Design the piece that hands a gear's torque to the side cheek of a prosthetic foot. Distances run outwards along the ankle axis from the joint's middle.

- Cheek: from 24 to 28.5, with an octagonal hole 25.4 across flats, its corners rounded to 2.6, and eight M2.5 threads on a 32 mm circle, one opposite the middle of each flat.
- Gear cup: its boss lies at 15.5 with a 0.15 diamond-coated friction shim under it. It has an 11 mm bore and eight M3 screws on a 19 mm circle, which reach 6.3 past the shim.
- A separate bearing sleeve, 24.96 mm bore and 38.4 across at the cheek, is pressed on from the inside, between 15.75 and 24.
- The rotor's end runs in a 4 × 9 × 4 ball bearing between 13.5 and 17.5, held by this piece.

The peak torque is 71 N m, in both directions. Nothing may stand further out than 35. The outer face is in view and gets splashed. Quantity: 100 a year.

Torque is the first question. Eight M2.5 screws of about 1.5 kN each would hold by friction only 8 × 1,500 × 0.15 × 0.016 = 29 N m. So an octagon drives the cheek, and the screws just keep the flange home. The octagon has 0.015 mm of play at each flat, and bears 4.2 from the flat's middle, so it can turn by 0.015 / 4.2 = 0.0036 rad, or 0.2° each way. A reversing load moves it through that play only when it beats the screws' 29 N m. The peak of 71 does, so the screws are set with medium threadlocker, or the slip would work them loose. It is 4.3 long, a little less than the cheek, so the sleeve seats on the cheek's inner face and not on the octagon's end.

On the gear's side friction does the work. Eight M3 screws of about 4 kN each would hold 8 × 4,000 × 0.15 × 0.0095 = 46 N m on bare faces, which is too little. The shim's diamonds raise the friction to about 0.5, and the hold to some 150 N m.

The piece goes in from outside, so the 25 mm journal is narrower than the octagon. The journal, the 10.994 mm spigot for the gear and the seat for the small bearing are turned in one chucking, which keeps gear and rotor concentric. Octagon and threads are milled next.

It is 7075, anodised. The M3 threads are 7.5 deep. The outer disc is 41 across and 2.5 thick, with sunk screw seats and a shallow dish.

The part in CadQuery (millimetres):

```python
"""Output flange. y runs along the ankle axis from the joint's middle, and outwards is -y: the brief's 28.5 is y = -28.5."""

import math
import cadquery as cq

PITCH = {1.6: 0.35, 2: 0.4, 2.5: 0.45, 3: 0.5, 4: 0.7, 5: 0.8, 6: 1, 8: 1.25}
CLEAR = {1.6: 1.8, 2: 2.4, 2.5: 2.9, 3: 3.4, 4: 4.5, 5: 5.5, 6: 6.6}
LEAD = 0.3  # lead-in chamfer
BLEND = 2.6  # the octagon's corners, rounded like those of the cheek's milled hole
SEAT_GRIP = 0.02
PILOT_PLAY = 0.006
CHEEK_OUT = 28.5
FLANGE_Y, FLANGE_R, FLANGE_PCD, FLANGE_SCREWS = 31, 20.5, 32, 8
FLANGE_SINK_D, FLANGE_SINK = 5, 1.6
DISH_R, DISH_DEPTH = 12.5, 1
OCTAGON_AF = 25.4
OCTAGON_LEN = 4.3
OCTAGON_PLAY = 0.015
PILOT_BEARING = (4, 9, 4, 5.6)
OUTPUT_SHAFT_D = 25
OUTPUT_Y = -15.5
BOSS_TAP = 7.5
PILOT_Y = -17.5
PILOT_RELIEF_R = 3.6
PILOT_RELIEF_Y = -27.5
SHIM_T = 0.15
BOSS_BORE = 11
BOSS_PCD = 19
BOSS_SCREWS = 8
FLANGE_END = OUTPUT_Y - SHIM_T


def polar(r, angle):
    return r * math.cos(math.radians(angle)), r * math.sin(math.radians(angle))


def circle_of(count, start=0):
    return [start + 360 * k / count for k in range(count)]


def tapped(body, d, depth):
    """Blind thread, drilled two pitches deeper."""
    return body.cboreHole(d - PITCH[d], d, depth, depth + 2 * PITCH[d])


r, spigot = OUTPUT_SHAFT_D / 2, (BOSS_BORE - PILOT_PLAY) / 2
seat, top = (PILOT_BEARING[1] - SEAT_GRIP * 0.4) / 2, PILOT_Y + PILOT_BEARING[2]

corner_r = (OCTAGON_AF / 2 - OCTAGON_PLAY) / math.cos(math.radians(22.5))
octagon = (
    cq.Workplane("XZ", origin=(0, -CHEEK_OUT, 0))
    .polyline([polar(corner_r, a) for a in circle_of(8, 22.5)])
    .close()
    .extrude(-OCTAGON_LEN)
    .edges("|Y")
    .fillet(BLEND)
)
relief = cq.Workplane("XZ", origin=(0, PILOT_Y, 0)).circle(PILOT_RELIEF_R).extrude(PILOT_Y - PILOT_RELIEF_Y)

flange = (
    cq.Workplane("XY")
    .polyline([
        (0, DISH_DEPTH - FLANGE_Y), (DISH_R - DISH_DEPTH, DISH_DEPTH - FLANGE_Y), (DISH_R, -FLANGE_Y),
        (FLANGE_R - LEAD, -FLANGE_Y), (FLANGE_R, LEAD - FLANGE_Y), (FLANGE_R, -CHEEK_OUT),
        (r, -CHEEK_OUT), (r, FLANGE_END - LEAD), (r - LEAD, FLANGE_END),
        (spigot, FLANGE_END), (spigot, top - LEAD), (spigot - LEAD, top),
        (seat + LEAD, top), (seat, top - LEAD), (seat, PILOT_Y), (0, PILOT_Y),
    ])
    .close()
    .revolve(360, (0, 0, 0), (0, 1, 0))
    .union(octagon)
    .cut(relief)
)

# Screw seats of a side flange
flange = (
    flange.copyWorkplane(cq.Workplane("XZ", origin=(0, -FLANGE_Y, 0)))
    .polarArray(FLANGE_PCD / 2, 0, 360, FLANGE_SCREWS)
    .cboreHole(CLEAR[2.5], FLANGE_SINK_D, FLANGE_SINK, FLANGE_Y - CHEEK_OUT)
)

flange = tapped(
    flange.copyWorkplane(cq.Workplane("ZX", origin=(0, FLANGE_END, 0)))
    .polarArray(BOSS_PCD / 2, 0, 360, BOSS_SCREWS),
    3,
    BOSS_TAP,
)

result = flange
```
